- Joins motor, lead screw and body in an electric gripper, and keeps the screw in line with its guide rods.
- Datum: screw axis; z = 0 on the motor's front face, up toward the screw; x across the body.
- Motor: 42.3 mm square, four M3 on a 31 mm square, pilot 22 × 2 mm.
- Coupling and screw collar: up to 12.5 mm across, below z 12.8.
- Thrust bearing: 19 × 7 mm, from z 12.8. Its cover takes four M3 on an 18.6 mm square.
- Two 3 mm guide rods at y = ±13.5 start at z 8.
- Drive nut: at the low end of its way its two ears and their links reach down to z 16, from x ±16.5 to ±23.5.
- Body: 70 mm bore, entered from below through a 55 mm opening with side bays 68 mm across. Its pocket is 64 mm wide, takes 10 mm of thickness about y = 0, and has its roof at z 22.5. M4 threads at x ±28, z 16 are screwed from behind.
- Load: 550 N upward from the bearing's cover; motor torque 0.45 Nm.
- 400 a year.

Rods and bearing must be parallel and true to each other, so both belong in one solid piece, cut from above in one set-up. At this volume I mill it from 6061.

A 4 mm plate takes the motor. On it stands a 26 × 36 mm tower with the 19 mm bearing seat. The rods are pressed in over 11.75 mm, with 2.5 mm of metal to the bearing seat and 3 mm to the outside. The tower's corners have 7.5 mm radius, which leaves room for the motor screws' heads.

Two wings, 10 mm thick and 63.9 mm across, reach the body. Their lugs rise to the pocket's roof, so the 550 N passes by contact and the M4 screws do not carry it. At the thinnest place a wing is 8 mm high: 275 N on a lever of about 5 mm gives 13 MPa. The lugs' rounded outer corners lead them into the pocket from below.

CAD program (CadQuery, mm):

```python
"""Motor mount. Plate for the motor, tower for the thrust bearing, and two wings whose round lugs lead into the body and are screwed to it.
Here the motor's front face lies at z = 62.5, not at 0: take 62.5 off each height for the brief's z"""

import cadquery as cq

LEAD_IN = 0.3
PRESS = 0.02
PUSH_FIT = 0.01
REAM_ROOM = 0.7
END_GAP = 0.3
SLOT_PLAY = 0.12  # the wings between the milled sides of the body's pocket
TAP_DRILL = {2.5: 2.05, 3: 2.5, 4: 3.3, 8: 6.8}
CLEARANCE = {2.5: 2.9, 3: 3.4, 4: 4.5, 6: 6.6}
MOTOR_W = 42.3
MOTOR_Z = 62.5
MOTOR_HOLES = 31
PILOT_D = 22
PILOT_H = 2
COUPLING_L = 9
THRUST_BEARING = (10, 19, 7, 12.8)
COLLAR_T = 1.2
SHOULDER_D = 16.5
COUPLING_Z = MOTOR_Z + PILOT_H + END_GAP
THRUST_Z = COUPLING_Z + COUPLING_L + END_GAP + COLLAR_T
CAP_Z = THRUST_Z + THRUST_BEARING[2]
CAP_GRIP = 0.05
CAP_SCREWS_AT = 18.6
CAP_TAP = 7
CAP_DRILL = 8.5
ROD_Y = 13.5
ROD_D = 3
ROD_Z = 70.5
PLATE_T, PLATE_CORNER, TOWER_X, TOWER_Y, TOWER_CORNER, MOUNT_BLEND = 4, 7.5, 26, 36, 7.5, 4.2
TOWER_Z = CAP_Z - CAP_GRIP
WING_X = 32
WING_W = 10
WING_UNDER = 70
WING_Z = 78
LUG_X = 24.2
LUG_Z = 85
WING_SCREW = (28, 78.5)


def both(point):
    return [point, (-point[0], point[1])]


def rounded_block(x, y, corner, height):
    """A block with round upright edges, standing on the motor's front face."""
    return (
        cq.Workplane("XY", origin=(0, 0, MOTOR_Z))
        .rect(x, y)
        .extrude(height)
        .edges("|Z")
        .fillet(corner)
    )


MOTOR_SCREWS = [(x * MOTOR_HOLES / 2, y * MOTOR_HOLES / 2) for x in (-1, 1) for y in (-1, 1)]
CAP_SCREWS = [(x * CAP_SCREWS_AT / 2, y * CAP_SCREWS_AT / 2) for x in (-1, 1) for y in (-1, 1)]
RODS = [(0, -ROD_Y), (0, ROD_Y)]

end = WING_X - SLOT_PLAY / 2

plate = (
    rounded_block(MOTOR_W, MOTOR_W, PLATE_CORNER, PLATE_T)
    .faces(">Z")
    .workplane(origin=(0, 0, 0))
    .pushPoints(MOTOR_SCREWS)
    .hole(CLEARANCE[3])
)

arms = cq.Workplane("XY", origin=(0, 0, MOTOR_Z)).rect(MOTOR_W, WING_W).extrude(WING_Z - MOTOR_Z)
cross = (
    rounded_block(TOWER_X, TOWER_Y, TOWER_CORNER, WING_Z - MOTOR_Z)
    .union(arms)
    .edges("|Z")
    .edges(
        cq.selectors.BoxSelector(
            (-TOWER_X / 2 - 0.1, -WING_W / 2 - 0.1, MOTOR_Z),
            (TOWER_X / 2 + 0.1, WING_W / 2 + 0.1, WING_Z),
        )
    )
    .fillet(MOUNT_BLEND)
)

tower = rounded_block(TOWER_X, TOWER_Y, TOWER_CORNER, TOWER_Z - MOTOR_Z)

wings = (
    cq.Workplane("XZ")
    .polyline([(0, WING_UNDER), (end, WING_UNDER), (end, LUG_Z), (LUG_X, LUG_Z), (LUG_X, WING_Z), (0, WING_Z)])
    .close()
    .extrude(WING_W / 2, both=True)
    .edges("|Y and >X")
    .edges(">Z")
    .fillet(MOUNT_BLEND + LEAD_IN)
    .mirror("YZ", union=True)
)

# pilot, shoulder and bearing seat, from the motor up
seat_r = (THRUST_BEARING[1] + PUSH_FIT) / 2
bore = (
    cq.Workplane("XZ")
    .polyline([
        (0, MOTOR_Z),
        (PILOT_D / 2 + 0.5, MOTOR_Z),
        (PILOT_D / 2, MOTOR_Z + 0.5),
        (PILOT_D / 2, COUPLING_Z),
        (SHOULDER_D / 2, COUPLING_Z),
        (SHOULDER_D / 2, THRUST_Z),
        (seat_r, THRUST_Z),
        (seat_r, TOWER_Z - LEAD_IN),
        (seat_r + LEAD_IN, TOWER_Z),
        (0, TOWER_Z),
    ])
    .close()
    .revolve(360, (0, 0, 0), (0, 1, 0))
)

rod_hole = ROD_D - PRESS
mount = (
    plate.union(cross)
    .union(tower)
    .union(wings)
    .cut(bore)
    .copyWorkplane(cq.Workplane("XY", origin=(0, 0, TOWER_Z)))
    .pushPoints(CAP_SCREWS)
    .hole(TAP_DRILL[3], CAP_DRILL)
    .pushPoints(CAP_SCREWS)
    .hole(3, CAP_TAP)
    .pushPoints(RODS)
    .cskHole(rod_hole, rod_hole + 2 * LEAD_IN, 90, TOWER_Z - ROD_Z + REAM_ROOM)
    .copyWorkplane(cq.Workplane("XZ", origin=(0, -WING_W / 2, 0)))
    .pushPoints(both(WING_SCREW))
    .hole(CLEARANCE[4], WING_W)
)

result = mount
```
